- What it does: closes one end of a floor-scrubbing deck, holds the brush's removable bearing plate, and lets the brush out sideways.
- Datum: brush axis, x to the rear, z up. The floor is at −55.
- Deck cover: a bent channel with outer faces at x ±68 and z 63, ending on this part's inner face.
- Brush: 110 diameter.
- Bearing plate, on the outer face: two 6 mm half-length grooved pins, driven into this part, at (±59, −28) and two M5 hand screws at (±52, 50).
- Load: half of the 450 N brush load, upward, through the pins.
- The machine crosses 10 mm sills with the deck down.
- Constant wetting with alkaline detergent.
- 200 a year.

Detergent runs over this piece all night, so it is stainless 304. It is a 5 mm laser-cut plate: flat, weldable to the cover, and thick enough for M5 threads.

The outline follows the cover at ±68 and 63, which gives a plain weld along three sides. The lower edge is at −37, or 18 mm above the floor. It clears a 10 mm sill.

The brush leaves through a cut of 114 diameter, 2 mm clear all round. The cut opens the bottom edge, so the plate is an arch with two legs. Only 6 mm is left over the crown, where the welded cover backs it. The pins sit low in the legs, with 5 mm of metal to the cut, and their holes are drilled to 6 H11: grooved pins grip there without reaming. Sharing 225 N, each pin sees about 4 MPa in shear.

CAD program (CadQuery, mm):

```python
"""Left deck end. The brush axis is at x = 198, z = 55, the floor at z = 0 and the outer face at y = 0."""

import cadquery as cq

PLATE_T = 5
BRUSH_ROOM = 2
IDLER_SCREWS = [(146, 105), (250, 105)]
IDLER_PINS, IDLER_PIN_D = [(139, 27), (257, 27)], 6
SCRUB_AT = (198, 55)
SCRUB_R = 55
SHROUD_X = (130, 266)
SHROUD_TOP = 118

front, rear = SHROUD_X
end = (
    cq.Workplane("XZ")
    .polyline([(front, 18), (rear, 18), (rear, SHROUD_TOP), (front, SHROUD_TOP)])
    .close()
    .extrude(-PLATE_T)
    .edges("|Y and <Z")
    .fillet(5)
    .edges("|Y and >Z")
    .fillet(6)
)

# The way out for a brush, with the holes for its idler plate's pins and thumb screws.
end = (
    end.pushPoints([SCRUB_AT])
    .hole(2 * (SCRUB_R + BRUSH_ROOM))
    .pushPoints(IDLER_SCREWS)
    .hole(5)
    .pushPoints(IDLER_PINS)
    .hole(IDLER_PIN_D)
)

result = end
```
